Each shoulder of a toy robot needs a lever that swings the arm in time with the legs, through a clutch that slips at about 100 mN m.

Take the hub's clutch face, on the shoulder axis, as zero, and measure into the trunk.
- Hub: 14 mm face with a lug 3.1 high, out to 5.6 mm radius, 70° wide and centred at the top; column up to 5.0 mm thick. The hub must slip 105° each way, then stop.
- Trunk saddles: depth 1.0 to 2.5, bore 14.25 mm.
- Spring: 8.8 mm outside, 48 N, 7 mm long when fitted, held by a washer at depth 11.5.
- Driving ball: 4.6 mm, at depth 15.8 and 12 mm below the axis, on a 3.6 mm neck from further in. It moves 4.5 mm forward and back.
- Trunk stops: rib tips 8.4 mm before and behind the axis, 11.3 below it, at depth 1.5 to 6.5. They must stop the swing at 20.5°.

200,000 a year.

Four surfaces slide here: journal, clutch face, spring seat and fork. Acetal serves all of them without grease, and injection moulding forms them along one axis.

The journal, just under 14 mm, turns in the saddles. Its end face meets the hub. A groove 280° wide and 3.3 mm deep takes the 70° lug and leaves 105° each way. Behind the journal an 18 mm disc, 1.8 mm thick, seats the spring.

The fork is a channel open downward, about 4.8 mm wide at the ball. At full swing the ball moves out to about 13 mm from the axis, so the prongs reach 14. A roof joins them along their length. It starts 6.4 mm below the axis, which clears the spring's 4.4 mm radius.

A tongue of the disc backs the fork's root, and there the trunk's ribs catch it. With the feet free, an arm forced past its slip range takes the crank along until it meets those ribs; from there the trunk bears the load, not the ball.

CAD program (CadQuery, mm):

```python
"""Shoulder crank. The spring presses its face on the hub's; the hub's lug runs in its groove; its fork takes the driving ball, and its root stops on the trunk's ribs.
x runs along the shoulder axis, z up. The hub's clutch face lies at x = -16.2, and depth into the trunk runs from there to -x."""

import math
import cadquery as cq

CORE_DRAFT = 0.6
PLAY = 0.25  # pivots, on the diameter
CLUTCH_SWING = 105
ARM_BALL_D, ARM_BALL_PRONG = 4.6, 1.5  # prong: of its fork
FORK_PLAY = 0.15
ARM_BALL_X, ARM_CRANK_R, ARM_FORK_L, ARM_FORK_TIP = -32, 12, 14, 0.8  # the ball's x and its distance below the axis; the fork's reach and its corner radius
HUB_JOURNAL_D = 14
CLUTCH_X = -16.2
CRANK_X = (-18.9, -20.7)
CRANK_D = 18
COLUMN_D = 5
CLUTCH_LUG = 70
CLUTCH_LUG_R = 5.6
CLUTCH_LUG_H = 3.1


def tan(degrees):
    return math.tan(math.radians(degrees))


def polar(radius, degrees):
    return radius * math.cos(math.radians(degrees)), radius * math.sin(math.radians(degrees))


def side(x):
    """A workplane across the shoulder axis."""
    return cq.Workplane("YZ", origin=(x, 0, 0))


def cone(d, tip, root):
    """A boss: d across at its tip, growing by the draft toward its root."""
    length = abs(root - tip)
    return cq.Solid.makeCone(d / 2, d / 2 + length * tan(CORE_DRAFT), length, cq.Vector(tip, 0, 0), cq.Vector(root - tip, 0, 0))


def arm_fork():
    """Half of the shoulder fork's gap, and half of its width."""
    return (ARM_BALL_D + FORK_PLAY) / 2, (ARM_BALL_D + FORK_PLAY) / 2 + ARM_BALL_PRONG


(face, seat), (gap, wide), low = CRANK_X, arm_fork(), -ARM_FORK_L
web = -ARM_CRANK_R + gap + 1.4


def fork_outline(x, by=0.0):
    """The fork's outline at x, moved inward."""
    outer, inner = wide - by, gap - 0.1 + by
    top, root, tip = web + 1.8 - by, web + by, low + by
    r_outer, r_inner = ARM_FORK_TIP - by, 0.5 - by
    return (
        side(x)
        .moveTo(outer, top)
        .lineTo(outer, tip + r_outer)
        .tangentArcPoint((-r_outer, -r_outer))
        .lineTo(inner + r_inner, tip)
        .tangentArcPoint((-r_inner, r_inner))
        .lineTo(inner, root)
        .lineTo(-inner, root)
        .lineTo(-inner, tip + r_inner)
        .tangentArcPoint((-r_inner, -r_inner))
        .lineTo(-outer + r_outer, tip)
        .tangentArcPoint((-r_outer, r_outer))
        .lineTo(-outer, top)
        .close()
        .val()
    )


root_plate = (
    side(seat)
    .center(0, -(ARM_FORK_L + 0.1) / 2)
    .rect(2 * wide + 0.2, ARM_FORK_L + 0.1)
    .extrude(face - seat)
    .edges("|X")
    .fillet(ARM_FORK_TIP)
)

fork_end = ARM_BALL_X - 2.5
fork = cq.Solid.makeLoft([fork_outline(seat), fork_outline(fork_end, (seat - fork_end) * tan(CORE_DRAFT))], True)

swing = CLUTCH_SWING + CLUTCH_LUG / 2
groove_r = CLUTCH_LUG_R + 0.2
groove = (
    side(CLUTCH_X)
    .moveTo(*polar(2, 90 - swing))
    .threePointArc(polar(2, 90), polar(2, 90 + swing))
    .lineTo(*polar(groove_r, 90 + swing))
    .threePointArc(polar(groove_r, 90), polar(groove_r, 90 - swing))
    .close()
    .extrude(-(CLUTCH_LUG_H + 0.2))
)

bore = side(seat - 1).circle((COLUMN_D + PLAY) / 2).extrude(1 - seat)

result = (
    side(seat)
    .circle(CRANK_D / 2)
    .extrude(face - seat)
    .union(root_plate)
    .union(cq.Workplane(obj=cone(HUB_JOURNAL_D - 0.05, CLUTCH_X, face)))
    .union(cq.Workplane(obj=fork))
    .cut(groove)
    .cut(bore)
)
```
